- One link of an air-driven tube that lies along the back of a finger and curls it. The links join end to end and share their air.
- Datum: tube axis, at the middle of the rigid clip that holds this link's first end. The next clip is 18.5 mm ahead. Each clip is 6.5 mm wide along the tube, with a 12.0 mm bore that must grip.
- Behind: a spigot of 10.1 mm, 5 mm long, whose shoulder lies 1.75 mm before the datum.
- Ahead: a 10.2 mm bore, at least 5 mm deep, whose face lies 1.75 mm before the next clip's middle.
- Cloth lies 13 mm under the axis; a neighbouring tube's axis can be 21.7 mm away.
- Bends 30° about the finger's joints, 23.5 mm under the axis.
- At 80 kPa it pushes its ends apart with 12 N when straight. It sees 90 kPa in use, 120 kPa in a fault, and up to 55 kPa of suction.
- 690,000 a year.

A push of 12 N at 80 kPa needs 150 mm², an effective diameter of about 13.8 mm. Ribs with an 18 mm crest and an 11 mm root give that, and leave 4 mm to the cloth and 12.7 mm to the next tube's axis.

The fold line lies below the tube, so the axis has to grow by 12.3 mm at full bend and the top of the crests by 17 mm. Four ribs in the 11.5 mm between the clip zones unfold to provide it: followed up and down the ribs, the wall is about 34 mm long, and the top needs 11.5 + 17 = 28.5 mm. Soft PVC, blow moulded, allows this with a 0.6 mm wall; hoop stress at the root is 0.09 x 5.2 / 0.6 = 0.8 MPa. The crests are 1.7 mm wide, so air still reaches inside them.

The ends are 1 mm thick. The 12.2 mm cuff is gripped by the 12.0 mm clip, and its 10.2 mm bore takes the spigot behind. A 10.1 mm neck enters the next link by 5 mm, for a solvent weld that the clip then surrounds.

The part in build123d (millimetres):

```python
"""Plain section."""

from math import radians
from build123d import *

PITCH, CREST_D = 18.5, 18
LONG_PITCH, LONG_CREST_D = 23, 19.5
TIP_CURL = 16
TIP_RIB_PITCH, TIP_CREST_W = 2.9, 1.8  # so wide that the ribs are blown hollow inside the curl
RIBS, CREST_W = 4, 1.7  # so wide that the ribs are blown hollow
ROOT_D, ROOT_LAND, BELLOWS_WALL = 11, 0.3, 0.6
CUFF_D, CUFF_WALL, BOND_PLAY = 12.2, 1, 0.1  # the blow pin sizes the cuff's bore, and the mould the neck that enters it
CUFF_BORE = CUFF_D - 2 * CUFF_WALL
NECK_D = CUFF_BORE - BOND_PLAY
LAP_L, CONE_L = 5, 0.25  # the neck enters the next cuff until its shoulder stops it
CLIP_W = 6.5
EDGE_R = 0.5
CAP_DEPTH = 4
RIB_START = CLIP_W / 2 + 0.25
SECTION_JOINT = RIB_START - CONE_L - LAP_L
LEAD_IN = 0.3
PITCHES = {"Long": LONG_PITCH, "Plain": PITCH}
TIP_ARC_R = RIBS * TIP_RIB_PITCH / radians(TIP_CURL)


def on_tip_arc(turn):
    return Pos(0, RIB_START, -TIP_ARC_R) * Rot(-turn, 0, 0) * Pos(0, 0, TIP_ARC_R)


CAP_ON_SECTION = on_tip_arc(TIP_CURL) * Pos(0, RIB_START)


def rib_disc(root_r, crest_r, root_w, crest_w):
    with BuildPart() as disc:
        with BuildSketch() as profile:
            half = [(0, root_w / 2), (root_r, root_w / 2), (crest_r, crest_w / 2)]
            Polygon(*[(r, -y) for r, y in half], *half[::-1], align=None)
            fillet(profile.vertices().group_by(Axis.X)[-1], 0.47 * crest_w)
        revolve(axis=Axis.Y)
    return disc.part


def section_form(kind, hollow=False, beyond=0):
    """The outer form of a bellows section, or the air room in it. Its open ends run on by beyond. The origin is the middle of the clip that holds its cuff."""
    wall, end_wall = (BELLOWS_WALL, CUFF_WALL) if hollow else (0, 0)
    crest_d, crest_w = LONG_CREST_D if kind == "Long" else CREST_D, TIP_CREST_W if kind == "Tip" else CREST_W
    if kind == "Tip":
        step, far = TIP_RIB_PITCH, CAP_ON_SECTION
        ribs = [on_tip_arc(TIP_CURL * (k + 0.5) / RIBS) for k in range(RIBS)]
    else:
        step, far = (PITCHES[kind] - 2 * RIB_START) / RIBS, Pos(0, PITCHES[kind])
        ribs = [Pos(0, RIB_START + (k + 0.5) * step) for k in range(RIBS)]
    root, cuff, neck = ROOT_D / 2 - wall, CUFF_D / 2 - end_wall, NECK_D / 2 - end_wall
    root_w = step * (1 - ROOT_D / 2 / TIP_ARC_R * (kind == "Tip")) - ROOT_LAND  # a tip's ribs stay apart inside its curl
    flanks = 2 * wall * (1 - (root_w - crest_w) / (crest_d - ROOT_D))
    disc = rib_disc(root - ROOT_LAND / 2, crest_d / 2 - wall, root_w - flanks, crest_w - flanks)
    mouth = [(cuff + LEAD_IN, SECTION_JOINT), (cuff, SECTION_JOINT + LEAD_IN)] if hollow else [(cuff, SECTION_JOINT - beyond)]
    with BuildPart() as form:
        with BuildSketch():
            Polygon((0, SECTION_JOINT - beyond), *mouth, (cuff, RIB_START - CONE_L), (root, RIB_START), (0, RIB_START), align=None)
        revolve(axis=Axis.Y)
        with BuildSketch(Plane.XZ.offset(-RIB_START)):
            Circle(root)
        if kind == "Tip":
            revolve(axis=Axis((0, RIB_START, -TIP_ARC_R), (-1, 0, 0)), revolution_arc=TIP_CURL)
            face = CAP_DEPTH - CLIP_W / 2 - end_wall
            end = [(cuff, face - EDGE_R), (cuff - EDGE_R, face)]
        else:
            extrude(amount=-RIBS * step)
            shoulder = (cuff, SECTION_JOINT - end_wall)
            end = [shoulder, (neck, SECTION_JOINT), (neck, SECTION_JOINT + LAP_L + beyond)]
        with BuildSketch(Plane(far)):
            Polygon((0, -RIB_START), (root, -RIB_START), (cuff, CONE_L - RIB_START), *end, (0, end[-1][1]), align=None)
        revolve(axis=Axis(far.position, Plane(far).y_dir))
        with Locations(*ribs):
            add(disc)
    return form.part


kind = "Plain"

outer, room = section_form(kind), section_form(kind, hollow=True)
with BuildPart() as part:
    add(outer)
    add(room, mode=Mode.SUBTRACT)

result = part.part
```
